A sprung drive unit of an indoor robot needs a part that carries its wheel and turns it. Distances run outward from the gear motor's face.

- Two ball bearings, 20 x 42 x 12, lie at 10 to 22 and 38 to 50 mm. The part must locate against them both ways.
- The motor's 12 mm shaft reaches to 32 mm. Its 4 mm wide key lies at 8 to 30 and stands 1.6 mm above the shaft.
- The wheel seats at 61 mm. It has a 24 mm centring bore and four M6 clearance holes on a 46 mm circle; its tyre's middle is at 84.
- Four M5 cap screws, with 8.5 mm heads, hold the motor on a 54 mm circle. They are driven from the wheel's side after this part is in.
- Load: 210 N on the tyre and 10 N m peak torque.
- Twenty a year.

The wheel overhangs the outer bearing's middle by 40 mm, so 210 N bends the part with 8.4 N m. A 20 mm journal with a 12 mm bore sees about 12 MPa, before allowing for the keyway. The size therefore follows the bearings and the motor's shaft, not strength.

I turn it from C45 bar, with the journals and the wheel's spigot on one axis. The 4 mm keyway is broached right through, as a broach needs an open end. A 26 mm shoulder stands against the outer bearing at 50 mm, and a groove for a standard circlip ends at 10 mm, against the inner one.

The 68 mm flange is 8 mm thick and takes the wheel's M6 threads directly. Four 9.5 mm holes between them let the motor's screw heads and a key through. A 23.97 mm spigot, 4 mm high, centres the wheel, so its screws only clamp.

The part in OpenSCAD (millimetres):

```openscad
// Axle.

$fn = 96;

BEARING_6004 = [20, 42, 12];
SLIP = 0.03;
BLOCK_W = 50;
GEARBOX_PCD = 54;
GEARBOX_SHAFT = 12;
GEARBOX_KEY = [4, 1.8];
AXLE_INNER_SEAT = 10;
AXLE_FLANGE = [53, 61];
WHEEL_PCD = 46;
WHEEL_PILOT = 24;

EXTERNAL_CIRCLIP_T = 1.2;  // ring thickness
EXTERNAL_CIRCLIP_GROOVE = 19;  // groove diameter
CIRCLIP = [EXTERNAL_CIRCLIP_GROOVE, EXTERNAL_CIRCLIP_T, 1.3];  // DIN 471 for 20: groove diameter, ring, groove width
AXLE_END = 6;
AXLE_FLANGE_D = 68;

near = AXLE_FLANGE[0];
far = AXLE_FLANGE[1];
eps = 0.01;

module circle_of(pcd, count, start = 0) {
    for (k = [0 : count - 1])
        rotate([0, 0, start + 360 * k / count])
            translate([pcd / 2, 0, 0])
                children();
}

module axle_profile() {
    r = BEARING_6004[0] / 2;
    bore = (GEARBOX_SHAFT + SLIP) / 2;
    flange = AXLE_FLANGE_D / 2;
    pilot = (WHEEL_PILOT - SLIP) / 2;
    top = far + 4;
    c = 0.5;
    bore_c = 0.4;

    polygon([
        [bore, AXLE_END + bore_c], [bore + bore_c, AXLE_END],
        [r - c, AXLE_END], [r, AXLE_END + c],
        [r, AXLE_INNER_SEAT - CIRCLIP[2]],
        [CIRCLIP[0] / 2, AXLE_INNER_SEAT - CIRCLIP[2]],
        [CIRCLIP[0] / 2, AXLE_INNER_SEAT],
        [r, AXLE_INNER_SEAT],
        [r, BLOCK_W], [13, BLOCK_W], [13, near],
        [flange - c, near], [flange, near + c],
        [flange, far - c], [flange - c, far],
        [pilot, far],
        [pilot, top - c], [pilot - c, top],
        [bore, top]
    ]);
}

module flange_hole(d) {
    translate([0, 0, near - eps])
        cylinder(d = d, h = far - near + 2 * eps);
}

// Threads stand at their major diameter.
module axle_holes() {
    circle_of(GEARBOX_PCD, 4, 45) flange_hole(9.5);  // the gearbox's screws go in through these
    circle_of(WHEEL_PCD, 4) flange_hole(6);
}

module keyway() {
    translate([0, -GEARBOX_KEY[0] / 2, -100])
        cube([GEARBOX_SHAFT / 2 + GEARBOX_KEY[1], GEARBOX_KEY[0], 200]);
}

difference() {
    rotate_extrude() axle_profile();
    keyway();
    axle_holes();
}
```
